Inside the dry, 100 mm bore of an underwater arm's forearm, a plate has to hold the wrist's gearmotor across the axis. With angles counted from the motor's side, the motor's shaft is 33 mm off the forearm's axis, is 8 mm thick where it passes, carries beyond the plate a pinion whose journal runs in a bush in the forearm's front cap, and has four M3 threads on a 26 mm circle round it; three 10 mm posts with M5 screws through them clamp the plate from both faces at 42 mm radius, at 70, 180 and 290°, and pass on up to 2.8 kN together; a 30 mm carrier slides through on the axis, and a switch with an M5 thread stands 19.5 mm off the axis at 90°. The motor reacts with up to 8.3 N m, and three plates are needed a year.

A flat disc does this job, so it is laser-cut from 6 mm 6061-T6 and then countersunk and tapped. Its 98 mm diameter slides into the forearm with 1 mm all round, since the bore doesn't locate it: the pinion's journal sets the motor's place, and the posts' screws, which have 0.25 mm of play all round in their 5.5 mm holes, then clamp the plate there.

The motor's reaction puts 8.3 / (4 × 0.013) = 160 N on each M3 screw. The posts' 2.8 kN acts on the forearm's axis, and they aren't evenly spaced, so those at 70 and 290° pass on 2.8 / (2 + 2 cos 70°) = 1.04 kN each, and the third 0.71 kN. Over 55 mm² that adds at most 19 MPa to a screw's clamping, so aluminium is enough.

The middle is open to 31 mm, which lets the carrier through with 0.5 mm to spare on each side. A 12 mm hole clears the motor's shaft. The switch screws into its own M5 hole, so its gap can be set by turning it. The motor's screws are countersunk on the face opposite the motor.

The part in CadQuery (millimetres):

```python
"""Gear plate."""

import math
import cadquery as cq

MOTOR_PCD = 26
FORE_BORE = 100
DRIVE_PLATE_T = 6
POST_R = 42
POST_ANGLES = (70, 180, 290)
GEAR_MODULE = 1
WHEEL_TEETH = 48
PINION_TEETH = 18
GEAR_CENTRES = GEAR_MODULE * (WHEEL_TEETH + PINION_TEETH) / 2
INDEX_AT = (0, 19.5)
CLEAR = {3: 3.4, 4: 4.5, 5: 5.5, 6: 6.6, 8: 9}


def sin(angle):
    return math.sin(math.radians(angle))


def cos(angle):
    return math.cos(math.radians(angle))


POSTS = [(POST_R * cos(a), POST_R * sin(a)) for a in POST_ANGLES]


def make_gear_plate():
    return (
        cq.Workplane("XY")
        .circle(FORE_BORE / 2 - 1)
        .circle(15.5)
        .extrude(DRIVE_PLATE_T)
        .faces(">Z")
        .workplane(origin=(0, 0, 0))
        .pushPoints([INDEX_AT])
        .hole(5)
        .pushPoints(POSTS)
        .hole(CLEAR[5])
        .center(GEAR_CENTRES, 0)
        .pushPoints([(0, 0)])
        .hole(12)
        # Clearance holes, countersunk for ISO 10642.
        .polarArray(MOTOR_PCD / 2, 45, 360, 4)
        .cskHole(CLEAR[3], 2 * 1.12 * 3, 90)
    )


result = make_gear_plate()
```
